- Mounts a gearbox on a robot's lift carriage and lets its pinion be set closer to a rack, by 1.5 mm either way, horizontally.
- Datum: the gearbox axis, square to the carriage.
- Gearbox: flange 115 mm square, pilot 90 mm across and 30 long, four M10 threads 14 deep on a 115 mm circle at 45°.
- Carriage: flat steel face with a 96 mm bore on the axis.
- Above, a flange begins 75 mm from the axis. On the side away from the rack, a block with two setting screws begins 105 mm from it; the screws push on this part's edge, 24 mm above and below the axis.
- Load: 9 kN of rack thrust at 36 mm radius, so 324 N m, reversing.
- The setting is done with the gearbox already attached.
- 100 a year.

Setting the mesh with the gearbox attached needs two sets of screws that don't hide each other. Four M10 screws come from the carriage side into the gearbox, with their heads sunk 11 mm. Four M8 screws come from the front, at 138 × 96 mm, where their heads stay clear of the 115 mm flange.

The M8 holes are slots with 3 mm between end centres, which gives the 1.5 mm either way.

The M8 screws hold the rack's thrust by friction alone, so they are class 10.9 and tightened to about 25 kN each. Over a 9 mm wide slot a bare head would bear on only 29 mm², which makes 860 MPa where C45 takes about 630: the heads would sink in and the clamping force would fade. So hardened washers 16 mm across and 1.6 mm thick go under the heads, and the screws are 35 mm long, which puts 13 mm of them into the carriage. The slots are plain, because a counterbore 14 mm wide would leave the washers no room. The washers bear on 110 mm², at 230 MPa, and still clear the gearbox's flange by 2 mm at the end of the setting.

The plate is C45, 20 mm thick, laser cut to 160 × 140 mm and then bored and slotted. Its 90 mm bore centres the pilot, which reaches 10 mm on into the carriage's 96 mm bore and has 3 mm to move there. The 140 mm height leaves 5 mm under the flange above. The straight side edge takes the setting screws.

The model, in FreeCAD:

```python
"""Lift plate."""

import math
import FreeCAD as App
import Part
from FreeCAD import Vector

CLEAR = {3: 3.4, 4: 4.5, 5: 5.5, 6: 6.6, 8: 9, 10: 11, 12: 13.5}
COUNTERBORE = {5: (10, 6), 6: (11, 7), 8: (14, 9), 10: (18, 11), 12: (20, 13)}  # diameter, depth
BOX_PILOT = 90
BOX_CIRCLE = 115
PLATE_T = 20
PLATE_H = 140
PLATE_R = 5
LIFT_PLATE_W = 160
SLOT_PLAY = 3
LIFT_PLATE_SCREWS = (138, 96)


def polar(radius, degrees):
    return radius * math.cos(math.radians(degrees)), radius * math.sin(math.radians(degrees))


def circle_of(diameter, count, start=0):
    return [polar(diameter / 2, start + 360 * k / count) for k in range(count)]


def corners(width, height, x=0, y=0):
    return [(x + i * width / 2, y + j * height / 2) for i, j in ((-1, -1), (1, -1), (1, 1), (-1, 1))]


def bore(d, depth):
    return Part.makeCylinder(d / 2, depth)


def counterbore(d, through):
    return bore(CLEAR[d], through).fuse(bore(*COUNTERBORE[d]))


def slot(separation, diameter, depth):
    x, r = separation / 2, diameter / 2
    outline = [
        Part.LineSegment(Vector(-x, -r, 0), Vector(x, -r, 0)),
        Part.Arc(Vector(x, -r, 0), Vector(x + r, 0, 0), Vector(x, r, 0)),
        Part.LineSegment(Vector(x, r, 0), Vector(-x, r, 0)),
        Part.Arc(Vector(-x, r, 0), Vector(-x - r, 0, 0), Vector(-x, -r, 0)),
    ]
    wire = Part.Wire([c.toShape() for c in outline])
    return Part.Face(wire).extrude(Vector(0, 0, depth))


BOX_HOLES = circle_of(BOX_CIRCLE, 4, 45)
width = LIFT_PLATE_W
screws = LIFT_PLATE_SCREWS
d = 8
slot_angle = 0

plate = Part.makeBox(width, PLATE_H, PLATE_T, Vector(-width / 2, -PLATE_H / 2, 0))
plate = plate.makeFillet(PLATE_R, [e for e in plate.Edges if e.BoundBox.ZLength > PLATE_T / 2])

plate = plate.cut(Part.makeCylinder(BOX_PILOT / 2, PLATE_T))
plate = plate.cut(Part.makeCone(BOX_PILOT / 2, BOX_PILOT / 2 + 1, 1, Vector(0, 0, PLATE_T - 1)))

for x, y in BOX_HOLES:
    plate = plate.cut(counterbore(10, PLATE_T).translated(Vector(x, y, 0)))

# plain slots: hardened washers 16 x 1.6 lie under the heads
screw_slot = slot(SLOT_PLAY, CLEAR[d], PLATE_T).rotated(Vector(0, 0, 0), Vector(0, 0, 1), slot_angle)
for x, y in corners(*screws):
    plate = plate.cut(screw_slot.translated(Vector(x, y, 0)))

result = plate
Part.show(result)
```
